Where an add-on cylinder joins a swivel unit's housing, a 7.95 mm stainless piston stem passes from one into the other. This part guides it, seals the housing's side at up to 8 bar from a vented space, and centres the cylinder on the housing. Take the floor of the cylinder's joint recess as datum. The cylinder has a 15 mm seat running 4 mm back from it and closing to 14.5 mm by a 45 degree cone; the housing's 14 mm bore starts 0.38 mm in front, past a flat gasket. A moving rack comes within 2.1 mm of the datum on that side. The stem strokes 10.5 mm, normally at 0.1 m/s, with little grease after long use. We build in 1,200 a year.

Phosphor bronze runs well on stainless steel when grease is short, so guide and seal holder can be one turned piece. Its bore is 8 mm, which gives the stem 0.05 mm of play.

The body is 14.95 mm across and 4 mm long, with a cone at the back. Air pressure from the housing pushes it onto the seat's cone, and the housing's narrower bore traps it in front, so it needs no fastening. A 13.95 mm spigot, 1.4 mm long, crosses the gasket's gap and enters the housing's bore. It centres the cylinder and still stops 0.7 mm short of the rack.

Two O-rings of 1 mm cord do the sealing. The outer one does not move and is squeezed 20 % over a 13.4 mm root. The inner one slides on the stem, so its 9.7 mm root gives only 12.5 %, for less drag. Both grooves lie at the same height to save length, with 1.85 mm of bronze between them.

The part in CadQuery (millimetres):

```python
"""Stem guide."""

import cadquery as cq

BORE = 14
PLAY = 0.05                     # running and spigot fits, off the shaft
LEAD_IN = 0.3
RELIEF_D = 14.5
STEM_BORE, STEM_GUIDE_SEAT, STEM_GUIDE_L, STEM_GUIDE_SPIGOT = 8, 15, 4, 1.4
CORD_GROOVE_W = 1.3
STILL_GLAND, RUNNING_GLAND = 0.8, 0.875                 # squeezed 20 % where nothing moves, 12 % where they slide
STEM_SEAL_AT = 2.1


def half_section(points):
    """The sketch of a turned shape about Z, from (diameter, z) corners."""
    return cq.Workplane("XZ").polyline([(d / 2, z) for d, z in points]).close()


def band(inner, outer, middle, width):
    """The section of a groove or plain ring."""
    return half_section([(inner, middle - width / 2), (outer, middle - width / 2), (outer, middle + width / 2), (inner, middle + width / 2)])


def stem_guide_outline():
    spigot, body, c = BORE - PLAY, STEM_GUIDE_SEAT - PLAY, LEAD_IN
    return [(spigot - 2 * c, -STEM_GUIDE_SPIGOT), (spigot, c - STEM_GUIDE_SPIGOT), (spigot, 0), (body, 0), (body, STEM_GUIDE_L - (body - RELIEF_D) / 2), (RELIEF_D, STEM_GUIDE_L)]


def stem_guide_bore():
    """The bore, with its mouth chamfered."">"""
    return [(STEM_BORE + 2 * LEAD_IN, STEM_GUIDE_L), (STEM_BORE, STEM_GUIDE_L - LEAD_IN), (STEM_BORE, -STEM_GUIDE_SPIGOT)]


GUIDE_OUTER_ROOT, GUIDE_INNER_ROOT = STEM_GUIDE_SEAT - 2 * STILL_GLAND, STEM_BORE - PLAY + 2 * RUNNING_GLAND

result = (
    half_section([*stem_guide_outline(), *stem_guide_bore()])
    .revolve(360, (0, 0, 0), (0, 1, 0))
    .cut(band(GUIDE_OUTER_ROOT, STEM_GUIDE_SEAT, STEM_SEAL_AT, CORD_GROOVE_W).revolve(360, (0, 0, 0), (0, 1, 0)))
    .cut(band(STEM_BORE - 1, GUIDE_INNER_ROOT, STEM_SEAL_AT, CORD_GROOVE_W).revolve(360, (0, 0, 0), (0, 1, 0)))
)
```
